We need the side piece of a carrying handle for a cargo drone, 400 a year. Two of them hold one hand bar at the edge of the body.

The body is two 2.5 mm aluminium decks with 62 mm between them. Take the deck's edge as x = 0, outward positive, and the lower deck's top face as y = 0. Each deck has one 4.5 mm hole for an M4 screw at x = -10. The hand bar is 18 mm thick and ends against the piece's inner face. Its M6 screw passes through at x = 63, y = 45.

Two people lift the craft, at worst with its batteries in: 80 kg over four of these pieces, or 196 N upward each. Allow double for a jerk. It lives outdoors.

The lift acts 63 mm outside the deck's edge, so the piece must resist being levered out. I make it exactly 62 mm high where it enters the body and let it reach 20 mm in. A lift then wedges it between the decks, and the screws don't carry the moment alone.

It is a flat shape, so it is laser cut from 8 mm 6061-T6 plate. The thickness comes from the M4 threads in its edges: 8 mm leaves 2 mm of metal on each side, where 5 mm plate would leave 0.5. The threads are 12 mm deep.

Outside the deck the outline narrows and rises to the bar, with at least 6.9 mm of metal round the 6.6 mm hole. The outer corners are rounded to 6 mm, since hands and straps pass there. That rounds only the outline: the laser alone would leave the long edges along both faces square and sharp, right beside the hand on the bar. So outside the deck they get a 1 mm round on both faces, cut after the laser. The outline passes at least 10.2 mm from the hole's centre, so the face stays flat to 9.2 mm and the bar's end, 9 mm in radius, still seats fully. Between the decks the edges stay square, and the full 8 mm bears there.

CAD program (OpenSCAD, mm):

```openscad
// Handle cheek. One side of a carrying handle: x outward from the deck's edge, y up from the lower deck.

$fn = 96;

CLEAR_6 = 6.6;  // clearance hole
PITCH_4 = 0.7;
DECK_GAP = 62;
CHEEK_T = 8;
CHEEK_ROUND = 1;  // on the long edges beside the hand
CHEEK_THREAD = 12;
CHEEK_DRILL = 15;
HANDLE_SCREW = [-10, 54];
GRIP_AT = [63, 45];
CORNER_R = 6;
ROOT = 10;  // how far the horn reaches into the square block
ROUND_STEPS = 8;  // facets across each rounded edge
eps = 0.01;

horn = [[-ROOT, 0], [14, 0], [80, 44], [78, 62], [54, 55], [6, DECK_GAP], [-ROOT, DECK_GAP]];

function unit(v) = v / norm(v);
function left(v) = [-v[1], v[0]];

// Counterclockwise outline with corners of radius r, moved inward by inset
function outline(points, r, inset) = [
    for (i = [0 : len(points) - 1])
        let (
            n = len(points),
            p = points[i],
            u = unit(p - points[(i + n - 1) % n]),
            v = unit(points[(i + 1) % n] - p),
            turn = atan2(cross(u, v), u * v),
            side = sign(turn),
            centre = p + side * r * (left(u) + left(v)) / (1 + u * v),
            steps = ceil(abs(turn) * $fn / 360)
        )
        for (k = [0 : steps])
            let (a = turn * k / steps)
            centre - (side * r - inset) * (cos(a) * left(u) - sin(a) * u)
];

// Plate with its top and bottom edges rounded
module rounded_plate(points, r, t, edge) {
    angles = [for (i = [0 : ROUND_STEPS]) 90 * i / ROUND_STEPS];
    levels = concat(
        [for (a = angles) [edge * (1 - sin(a)), edge * (1 - cos(a))]],
        [for (a = angles) [edge * (1 - cos(a)), t - edge * (1 - sin(a))]]
    );
    n = len(outline(points, r, 0));
    m = len(levels);
    polyhedron(
        points = [for (l = levels) for (p = outline(points, r, l[0])) [p[0], p[1], l[1]]],
        faces = concat(
            [[for (i = [0 : n - 1]) i]],
            [[for (i = [n - 1 : -1 : 0]) (m - 1) * n + i]],
            [for (j = [0 : m - 2]) for (i = [0 : n - 1])
                [j * n + i, (j + 1) * n + i, (j + 1) * n + (i + 1) % n]],
            [for (j = [0 : m - 2]) for (i = [0 : n - 1])
                [j * n + i, (j + 1) * n + (i + 1) % n, j * n + (i + 1) % n]]
        ),
        convexity = 4
    );
}

module cheek() {
    difference() {
        union() {
            rounded_plate(horn, CORNER_R, CHEEK_T, CHEEK_ROUND);
            translate([-20, 0, 0])
                cube([20, DECK_GAP, CHEEK_T]);  // between the decks, where the edges stay square
        }
        translate([GRIP_AT[0], GRIP_AT[1], -eps])
            cylinder(d = CLEAR_6, h = CHEEK_T + 2 * eps);
        for (y = [0, DECK_GAP])
            translate([HANDLE_SCREW[0], y, CHEEK_T / 2])
                rotate([90, 0, 0]) {
                    cylinder(d = 4, h = 2 * CHEEK_THREAD, center = true);
                    cylinder(d = 4 - PITCH_4, h = 2 * CHEEK_DRILL, center = true);
                }
    }
}

cheek();
```
